Three cables enter a robot arm from below, and each must unplug there so that the arm can be lifted off. Design the carrier for their sockets. It goes against the underside of the arm's foot, which has a 96 mm bore and three M3 threads, 7 mm deep, on a 102 mm circle. Around and below it is a steel ring with a 110 mm bore, through which it leaves with the arm. The sockets screw in from below: one M12 x 1 and two M8 x 1, each with 8 mm of thread and collars of 15 and 11 mm. A fitter reaches up through a slot in the pedestal and turns the plugs by hand, so leave room for fingers between them. Allow for a careless pull of 100 N on a cable. Make 60 a year.

A flat disc is enough. It is 109 mm across, which covers the screw circle and still passes the 110 mm ring.

The sockets screw straight into the plate, so thread length sets its thickness. At 6 mm a pitch of 1 mm gives six turns, and no nuts are needed where nobody could hold them. A 100 N pull means little to a plate of that thickness.

I space the three sockets evenly on a 36 mm circle. Their centres are then 31 mm apart, and fingers get round each plug. The M12 and M8 threads also keep the large plug out of the small sockets.

Three 3.4 mm holes take M3 screws. I cut the disc by laser from 6061 sheet, then drill and tap it. It needs no turning, but the screw holes must lie true to the rim: the gap to the ring is 0.5 mm all round, and the screws' play in their holes can take 0.2 of it. The 0.3 mm left is enough for laser and drill.

CAD program (OpenSCAD, mm):

```openscad
// Socket plate. Under the arm's base, where its three cables unplug; z = 0 lies on the base.

$fn = 96;

CLEAR_3 = 3.4;
SOCKET_PLATE = 109;
SOCKET_PLATE_T = 6;
SOCKET_PLATE_CIRCLE = 102;
SOCKET_CIRCLE = 36;
BASE_SOCKETS = [12, 8, 8];  // trunk, scanner's lead, fibre

module bolt_circle(diameter, count, start = 0) {
    for (k = [0 : count - 1])
        rotate(start + 360 * k / count)
            translate([diameter / 2, 0])
                children();
}

module socket_plate_screws() {
    bolt_circle(SOCKET_PLATE_CIRCLE, 3, 60)
        circle(d = CLEAR_3);
}

module base_sockets() {
    count = len(BASE_SOCKETS);
    for (k = [0 : count - 1])
        rotate(360 * k / count)
            translate([SOCKET_CIRCLE / 2, 0])
                circle(d = BASE_SOCKETS[k]);
}

module socket_plate() {
    translate([0, 0, -SOCKET_PLATE_T])
        linear_extrude(SOCKET_PLATE_T)
            difference() {
                circle(d = SOCKET_PLATE, $fn = 240);
                socket_plate_screws();
                base_sockets();
            }
}

socket_plate();
```
